Between the turntable of a pan-tilt camera and the neck that holds its tilt shaft sits a body that houses the tilt drive. Heights are from the tilt axis. The neck's top is at 12 mm: a 67 mm round with flats 51 mm apart, M3 threads 20 mm to each side and 19 mm front and back, and 3 mm dowels 20 mm to the left, 13 mm front and back. The turntable is at 75 mm, 91 mm across, with screws for M3 at 31 and 20.5 mm and an O-ring in its underside. The drive stands 16.3 mm up, on a 0.3 mm shim that sets its mesh, is 55 mm high, goes in from above within a 61.5 mm circle, and meshes with a wheel below; its own 33 mm spur wheel hangs lower, to 12.6 mm, and reaches 25.5 mm behind the centre; leads need room at both sides. The yoke's ears turn 26 mm off centre, up to 12 mm high. Its loads are a 21 N m shove and 300 N of worm thrust, outdoors. Build 100 yearly.

The body is a sealed pot with an opening in its floor, milled from 6061-T6 and painted. It is hollowed from the top, which is also how the drive goes in.

The main part is 67 mm round with a 62 mm bore, a 2.5 mm wall. The turntable's screws lie 37 mm from the centre, outside that round. Two side bosses, 74 mm across, therefore widen upwards until they take the M3 threads at the top, and their pockets hold the leads. They begin 20.5 mm up, clear of the yoke's ears. Below them the collar follows the neck's flats.

A 4 mm floor carries the drive. Its 34 x 53 mm opening lets the wheel reach the worm, and clears the drive's spur wheel by 1 mm at the rear. The screws and dowels pass through the floor into the neck, so they clamp drive, floor and neck together. They lie inside the O-ring groove in the underside and need no seals of their own.

The model, in FreeCAD:

```python
"""Taper."""

import FreeCAD as App
import Part
from FreeCAD import Vector

SLIP = 0.02  # added to a dowel's hole, so that the dowel slides in by hand
PITCH = {2.5: 0.45, 3: 0.5, 4: 0.7, 5: 0.8, 6: 1, 8: 1.25, 10: 1, 20: 1.5}
CORE = {2.5: 2.05, 3: 2.5, 4: 3.3, 5: 4.2, 6: 5, 8: 6.8, 10: 9, 20: 18.5}
CLEAR = {2.5: 2.9, 3: 3.4, 4: 4.5, 5: 5.5, 6: 6.6, 8: 9}
MID_R = 5
BIG_R = 6.5
GROOVE = {1: (1.35, 0.75), 1.5: (2, 1.15), 2: (2.7, 1.6)}  # width and depth for an O-ring's cord: squeezed 20 to 25%, filled to under 80%
JOINT_CORD, JOINT_LAND = 1.5, 1  # the housings close metal to metal on an O-ring, with a land each side of its groove
DOWEL = 3
DRUM_D = 91
TABLE_Z = 75
BODY_D, BOSS_X, BOSS_Z, BOSS_LOW, BOSS_HIGH, BOSS_BLEND, BOSS_CLIP = 67, 37, 20.5, 18, 26, 7, 4
COLLAR_LINE = 0.5, 0.3  # width and depth of the line round the taper, under its bosses
NECK_FLAT = 25.5
NECK_TOP = 12
BODY_WALL = 2.5
COLLAR_X = 23.5
THROAT = (17, 26.5)
LUG_T = 4
TABLE_SCREW = (31, 20.5)
NECK_SCREW = (20, 19)
NECK_DOWEL_Y = 13


def corners(x, y, about=(0, 0)):
    return [(about[0] + i * x, about[1] + j * y) for j in (-1, 1) for i in (-1, 1)]


def disc(d, start, end, at=(0, 0)):
    return Part.makeCylinder(d / 2, end - start, Vector(at[0], at[1], start))


def oblong(x, y, start, end, r=0):
    """A block centred on z, its upright edges rounded."""
    block = Part.makeBox(2 * x, 2 * y, end - start, Vector(-x, -y, start))
    return rounded(block, r) if r else block


def rounded(shape, r):
    return shape.makeFillet(r, [e for e in shape.Edges if e.BoundBox.ZLength > 0.1])


def flatted(d, x, start, end, r=0):
    """A disc with flats at x and -x, its upright edges rounded."""
    shape = disc(d, start, end).common(oblong(x, d, start, end))
    return rounded(shape, r) if r else shape


def neck_outline(start, end, inset=0):
    return flatted(BODY_D - 2 * inset, NECK_FLAT - inset, start, end)


def neck_track(start, end, grown):
    inset = JOINT_LAND + GROOVE[JOINT_CORD][0] / 2 - grown
    return flatted(BODY_D - 2 * inset, NECK_FLAT - inset, start, end, MID_R + grown)


def taper_room(start, end):
    x, y = BOSS_X - BODY_WALL, BOSS_LOW - BODY_WALL
    return disc(BODY_D - 2 * BODY_WALL, start, end).fuse(oblong(x, y, start, end, BIG_R)).removeSplitter()


def collar_room(start, end):
    return flatted(BODY_D - 2 * BODY_WALL, COLLAR_X, start, end, BIG_R)


NECK_SCREWS = corners(*NECK_SCREW)
NECK_DOWELS = [(-NECK_SCREW[0], k * NECK_DOWEL_Y) for k in (-1, 1)]
TABLE_SCREWS = corners(*TABLE_SCREW)

COLLAR_LINE_Z = BOSS_Z - 0.1 - COLLAR_LINE[0]

# body and bosses
boss = Part.Face(Part.makePolygon([
    Vector(-BOSS_X, -BOSS_LOW, BOSS_Z),
    Vector(-BOSS_X, BOSS_LOW, BOSS_Z),
    Vector(-BOSS_X, BOSS_HIGH, TABLE_Z),
    Vector(-BOSS_X, -BOSS_HIGH, TABLE_Z),
    Vector(-BOSS_X, -BOSS_LOW, BOSS_Z),
])).extrude(Vector(2 * BOSS_X, 0, 0))
body = disc(BODY_D, BOSS_Z, TABLE_Z).fuse(boss).removeSplitter()
body = body.makeFillet(BOSS_BLEND, [e for e in body.Edges if isinstance(e.Curve, Part.Ellipse)])
body = body.makeFillet(1.5, [e for e in body.Edges if abs(e.CenterOfMass.x) > BOSS_X - 0.1 and e.BoundBox.ZLength > 1])

# the bosses' lower corners, clipped by a cone
clip = Part.Face(Part.makePolygon([
    Vector(BOSS_X + 0.5, 0, BOSS_Z),
    Vector(DRUM_D, 0, BOSS_Z),
    Vector(DRUM_D, 0, BOSS_Z + 2 * BOSS_CLIP),
    Vector(BOSS_X + 0.5 + 2 * BOSS_CLIP, 0, BOSS_Z + 2 * BOSS_CLIP),
    Vector(BOSS_X + 0.5, 0, BOSS_Z),
])).revolve(Vector(0, 0, 0), Vector(0, 0, 1), 360)
body = body.cut(clip)

# neck, and the line round it
body = body.fuse(neck_outline(NECK_TOP, BOSS_Z)).removeSplitter()
line = COLLAR_LINE_Z, COLLAR_LINE_Z + COLLAR_LINE[0]
body = body.cut(disc(DRUM_D, *line).cut(neck_outline(*line, COLLAR_LINE[1])))

# rooms
body = body.cut(taper_room(BOSS_Z + 3, TABLE_Z))
body = body.cut(collar_room(NECK_TOP + LUG_T, BOSS_Z + 3))
body = body.cut(oblong(*THROAT, NECK_TOP, NECK_TOP + LUG_T, BIG_R))

# O-ring's groove
width, depth = GROOVE[JOINT_CORD]
groove = NECK_TOP, NECK_TOP + depth
body = body.cut(neck_track(*groove, width / 2).cut(neck_track(*groove, -width / 2)))

# screws and dowels
for at in TABLE_SCREWS:
    body = body.cut(disc(3, TABLE_Z - 8.5, TABLE_Z, at))
    body = body.cut(disc(CORE[3], TABLE_Z - 8.5 - 3 * PITCH[3], TABLE_Z, at))
for d, places in ((CLEAR[3], NECK_SCREWS), (DOWEL + SLIP, NECK_DOWELS)):
    for at in places:
        body = body.cut(disc(d, NECK_TOP, NECK_TOP + LUG_T, at))

result = body.removeSplitter()
Part.show(result)
```
